Two battery packs slide into a drone's body from the front. Each side needs a rail that guides them past the frames and stiffens the floor; that makes 240 rails a year.

Measure x forward from the wing's leading edge, y from the centre plane and z from the floor's top face. The packs' outer faces run at y 80.5. The frames' openings end at y 84.7. Frames stand with their rear faces at x -223, 1, 108, 239 and 347; the one at 1 is 6 thick, the others 4. Another frame's front face is at x -327, and the rail should reach it. The packs end up between x 170 and 410.

The floor is 4 thick and may be slotted. Between x -185 and -33 it is open out to y 75 for a payload, so little wood is left there. The payload hangs at this opening and puts up to 59 N on each side. The interior is dry.

Between packs and frames there are 4.2 mm. A 3 mm plywood sheet fits, with 1 mm of play for the packs and 0.2 mm at the frames. It is laser-cut, tabs and windows included, and glued in.

The rail is 690 mm long, from the frame at x -327 to just past the one at 347, so all the frames support it. It is 52 mm high. Six windows, 80 × 26 mm, save weight and leave 13 mm of wood above and below. They are placed so that each frame meets solid wood and can be glued to it.

Even if the 59 N all hung midway between the frames at -223 and 1, the moment would be 59 × 224 / 4 = 3,300 N mm. On 1,183 mm³ at a window that is 2.8 MPa. The strips above and below a window also share the shear of 29.5 N, which bends them over its straight 54 mm: 14.75 × 27 / 84.5 = 4.7 MPa more. Together that is about 7.5 MPa, which is little for plywood.

Four tabs, 30 mm long, set the rail in the floor. They stand at x -270, 60, 180 and 295, away from the narrow strip beside the payload's opening.

The model, in FreeCAD:

```python
"""Battery rail. Guides the packs past the frames, and stiffens the floor beside the payload's opening.

x runs forward from the wing's leading edge and z up from the floor's top face.
y = 0 is the rail's own middle plane: it stands at y 83 on one side of the aircraft and -83 on the other.
"""

import FreeCAD as App
import Part
from FreeCAD import Vector

PLY = 3
FRAME = 4
SLOT_PLAY = 0.2  # a tab ends so far above the floor's underside
GEAR_X = (295, -275)
GEAR_ROOT = 100
GEAR_NOTCH = GEAR_ROOT + 4
FRAME_X = {"bolt": GEAR_X[1] - GEAR_NOTCH / 2 - FRAME, "rear": GEAR_X[1] + GEAR_NOTCH / 2, "wing": 1, "arch": 108,
           "panel": GEAR_X[0] - GEAR_NOTCH / 2 - FRAME, "gear": GEAR_X[0] + GEAR_NOTCH / 2, "nose": 600}  # rear faces
RAIL = (690, 52)
RAIL_TABS = (-270, 60, 180, 295)
RAIL_TAB = 30
RAIL_WINDOWS = (-270, -162, -56, 58, 176, 295)
RAIL_WINDOW = (80, 26)
BAY_END = FRAME_X["bolt"] + FRAME


def window(x, z):
    """A slot through the rail, centred on x and z."""
    length, width = RAIL_WINDOW
    r = width / 2
    a = length / 2 - r
    y = -PLY / 2
    wire = Part.Wire([
        Part.LineSegment(Vector(x - a, y, z - r), Vector(x + a, y, z - r)).toShape(),
        Part.Arc(Vector(x + a, y, z - r), Vector(x + a + r, y, z), Vector(x + a, y, z + r)).toShape(),
        Part.LineSegment(Vector(x + a, y, z + r), Vector(x - a, y, z + r)).toShape(),
        Part.Arc(Vector(x - a, y, z + r), Vector(x - a - r, y, z), Vector(x - a, y, z - r)).toShape(),
    ])
    return Part.Face(wire).extrude(Vector(0, PLY, 0))


(long, high), x0 = RAIL, BAY_END
tab_end = -(FRAME - SLOT_PLAY)
outline = [(x0, 0)]
for x in RAIL_TABS:
    outline += [(x - RAIL_TAB / 2, 0), (x - RAIL_TAB / 2, tab_end), (x + RAIL_TAB / 2, tab_end), (x + RAIL_TAB / 2, 0)]
outline += [(x0 + long, 0), (x0 + long, high - 12), (x0 + long - 12, high), (x0, high), (x0, 0)]

profile = Part.Face(Part.makePolygon([Vector(x, -PLY / 2, z) for x, z in outline]))
rail = profile.extrude(Vector(0, PLY, 0))
rail = rail.cut([window(x, high / 2) for x in RAIL_WINDOWS])

result = rail
Part.show(result)
```
